We need a liner that keeps gear grease away from the cables in the robot's turning axis. Datum is the column's deck, z = 0, on that axis.

- Column: 128 mm bore from z = 0 to −20. Four M5 threads, 12 deep, on a 146 mm circle at 25°, 115°, 205° and 295°.
- Reducer output: 128 mm bore from z = −165 to −315. It turns with the column.
- Between them, from z = −165 to −50, a reducer hub with a 132 mm bore spins at up to 720 rpm in grease.
- Above the deck, a motor stands 85 mm from the axis.

Loose cables and hoses, 46 mm across when bundled, hang through the middle. They twist half a turn either way and rub on whatever surrounds them. They need all the width we can give. Quantity: 150 a year.

The liner stands still against both 128 mm bores, so two static O-rings can seal it. Only the hub between them moves.

I turn it from acetal tube, which is smooth against cable jackets and does not rust. The outside is 127.8 mm, which slides into both bores and leaves 2.1 mm all round to the spinning hub. The bore is 116 mm. That leaves a 5.9 mm wall, and 4 mm under the O-ring grooves.

The grooves lie at z = −10, inside the column, and at z = −185, inside the reducer output. The tube runs on to z = −275 for a long guide in the lower bore. Both ends of its bore have 2.5 mm chamfers, so no edge cuts a jacket.

A flange 160 mm across and 8 mm thick rests on the deck. It stays 5 mm clear of the motor and takes the four M5 screws.

The part in CadQuery (millimetres):

```python
"""Axis 1 sleeve."""

import cadquery as cq

CLEAR = {5: 5.5}  # ISO 273

O_RING_DEPTH = 2
O_RING_W = 3.4
R1_FOOT = 150
COLUMN_DECK = 465
MOTOR_1_ANGLE = 160
SLEEVE_1_D, SLEEVE_1_BORE, SLEEVE_1_FLANGE = 128, 116, 160
SLEEVE_1_SPOTS_D = 146
FLANGE_T = 8

foot = R1_FOOT + 40 - COLUMN_DECK
r_out = (SLEEVE_1_D - 0.2) / 2
r_flange = SLEEVE_1_FLANGE / 2
r_bore = SLEEVE_1_BORE / 2
edge, bore_edge = 1, 2.5

# A turned outline (radius, z), with every standing corner chamfered
sleeve = (
    cq.Workplane("XZ")
    .polyline([
        (r_out - edge, foot),
        (r_out, foot + edge),
        (r_out, 0),
        (r_flange - edge, 0),
        (r_flange, edge),
        (r_flange, FLANGE_T - edge),
        (r_flange - edge, FLANGE_T),
        (r_bore + bore_edge, FLANGE_T),
        (r_bore, FLANGE_T - bore_edge),
        (r_bore, foot + bore_edge),
        (r_bore + bore_edge, foot),
    ])
    .close()
    .revolve(360, (0, 0), (0, 1))
)

# grooves: z of each O-ring
for z in (-10, R1_FOOT + 130 - COLUMN_DECK):
    groove = (
        cq.Workplane("XY", origin=(0, 0, z - O_RING_W / 2))
        .circle(SLEEVE_1_D / 2)
        .circle(SLEEVE_1_D / 2 - O_RING_DEPTH)
        .extrude(O_RING_W)
    )
    sleeve = sleeve.cut(groove)

# Flange screws
screws = (
    cq.Workplane("XY")
    .polarArray(SLEEVE_1_SPOTS_D / 2, MOTOR_1_ANGLE + 45, 360, 4)
    .circle(CLEAR[5] / 2)
    .extrude(FLANGE_T)
)

result = sleeve.cut(screws)
```
